- Holds a rubber-like cushion under the tail of a robot's suspension arm.
- Datum: the arm's centre plane x = 0, drive axle y = 0 (rearwards positive), floor z = 0.
- Fixed to the chassis underside at z 96, where M5 screws come down at y 74 and 92.
- The cushion is 15 mm across and 25 tall, with an M4 stud at y 36. The arm's heel above it rests at z 51 and must squeeze it by 1 mm.
- The cushion's rate is 6 N/mm. The heel drops another 7.7 mm at full droop.
- The arm's tail ends at y 51. The tyre turns at x 17.5, on the outer side.
- Keep 20 mm above the floor.
- 600 a year.

The cushion has to stand on something 27 mm above the floor, reached from the chassis behind the arm's tail. A strap with two bends does that: a toe under the heel, a leg at y 57 that passes the tail by about 4 mm at rest and more than 2 at full droop, and a foot under the chassis.

At full droop the cushion pushes with 8.7 × 6 = 52 N. The first screw is 38 mm away, so the foot sees 2.0 N m there. A strap 26 mm wide and 3 mm thick, less the 6.4 mm nut hole, takes it at about 65 MPa, well within mild steel. The width also leaves 4.5 mm to the tyre.

The toe's underside is at z 24, above the 20 mm limit. Clinch nuts in the foot let the screws go in from above with nothing held below. The toe is tapped M4 for the cushion's stud, and powder coat keeps off floor water.

The part in CadQuery (millimetres):

```python
"""Droop stop."""

import cadquery as cq

PLATE = 3.04  # thickness of the sheet
PLATE_BEND = 4
M5_CLINCH = 6.4
CHASSIS_Z = 96  # underside of the chassis
CUSHION_D = 15
CUSHION_Y = 36
TOE_Z, DROOP_LEG_Y, DROOP_SCREW_YS, STRAP_W = 27, 57, (74, 92), 26


def near(y, z):
    """Selects the edge across the strap at (y, z)."""
    return cq.selectors.NearestToPointSelector((0, y, z))


toe_end, foot_end = CUSHION_Y - CUSHION_D / 2 - 1, DROOP_SCREW_YS[1] + 9
leg_back, leg_front = DROOP_LEG_Y - PLATE / 2, DROOP_LEG_Y + PLATE / 2
strap = [
    (toe_end, TOE_Z - PLATE),
    (leg_front, TOE_Z - PLATE),
    (leg_front, CHASSIS_Z - PLATE),
    (foot_end, CHASSIS_Z - PLATE),
    (foot_end, CHASSIS_Z),
    (leg_back, CHASSIS_Z),
    (leg_back, TOE_Z),
    (toe_end, TOE_Z),
]

stop = (
    cq.Workplane("YZ")
    .polyline(strap)
    .close()
    .extrude(STRAP_W / 2, both=True)
    # insides of the bends
    .edges(near(leg_back, TOE_Z) + near(leg_front, CHASSIS_Z - PLATE))
    .fillet(PLATE_BEND)
    # outsides of the bends
    .edges(near(leg_front, TOE_Z - PLATE) + near(leg_back, CHASSIS_Z))
    .fillet(PLATE_BEND + PLATE)
)

stop = (
    stop.copyWorkplane(cq.Workplane("XY", origin=(0, 0, CHASSIS_Z)))
    .pushPoints([(0, y) for y in DROOP_SCREW_YS])
    .hole(M5_CLINCH)
    .pushPoints([(0, CUSHION_Y)])
    .hole(4)
)

result = stop
```
